The back of a small air cylinder needs closing for good, airtight at 15 bar proof pressure. Take the step in the aluminium body as zero and measure rearward.

In front of the step the bore is 16 mm. Behind it is a seat of 17.0 mm, about 0.025 smaller once anodised, with a 30° lead-in at its rear edge. That edge can be formed inward by 0.5 mm. The machine's mounting face is at 3.0, and nothing may stand beyond it.

At the end of each return stroke a soft ring on the piston lands here with up to 0.6 kN. It is 14 mm across, swells to about 14.5, and its face comes to rest at +0.6. The piston's metal hub, 10.2 across, reaches zero.

Quantity: 20,000 a year.

A round disc with one close diameter is a turning job from bar, in 6061-T6 like the body, so both expand alike.

It is 17.05 across, which is 0.075 tight in the coated seat. The press band is 1.7 mm long, behind a short 30° lead-in that keeps the edge from shaving the seat. At the back, a 0.5 mm chamfer at 45° gives the body's edge a place to be formed into, so the plate doesn't rely on friction alone. Neither of these is sure to be airtight, as air can creep along the tool marks, so the plate is pressed in with a film of sealant round its rim.

The soft ring has to land at +0.6, so the front has a flat pocket of that depth. At 15 mm across, it leaves the ring room to swell.

With 2.5 mm of thickness the floor is still 1.9. The stop's 0.6 kN, spread over the disc, is 2.6 MPa and bends it with 1.24 × 2.6 × 8.5² / 1.9² = 65 MPa, simply supported. The back lies 0.5 mm below the mounting face.

CAD program (FreeCAD, mm):

```python
"""Rear plate."""

from math import radians, tan

import FreeCAD as App
import Part
from FreeCAD import Vector

CHAMFER = 0.3
LEAD_ANGLE = 30  # from the axis, where the plate enters its seat
LEAD_SLOPE = tan(radians(LEAD_ANGLE))
SEAT_D = 17  # the plate's seat in the body, before anodising
BUMPER_D = 14
BUMPER_PROUD = 0.6  # beyond its hub, so that no metal lands
PLATE_T, PLATE_PRESS = 2.5, 0.05  # the seat's anodising adds 0.025 to the press
POCKET_D, POCKET_DEPTH = BUMPER_D + 1, BUMPER_PROUD  # the rear bumper lands on its floor, with room to bulge
LIP = 0.5  # it fills the plate's 45 degree chamfer


def ring_sketch(corners):
    """Half a section through the bore's axis, from (radius, z) corners."""
    points = [Vector(r, 0, z) for r, z in corners]
    return Part.Face(Part.makePolygon(points + points[:1]))


rim = (SEAT_D + PLATE_PRESS) / 2
plate = ring_sketch([
    (0, 0), (rim - CHAMFER * LEAD_SLOPE, 0), (rim, CHAMFER), (rim, PLATE_T - LIP), (rim - LIP, PLATE_T), (0, PLATE_T)
]).revolve(Vector(0, 0, 0), Vector(0, 0, 1), 360)
plate = plate.cut(Part.makeCylinder(POCKET_D / 2, POCKET_DEPTH))

result = plate
Part.show(result)
```
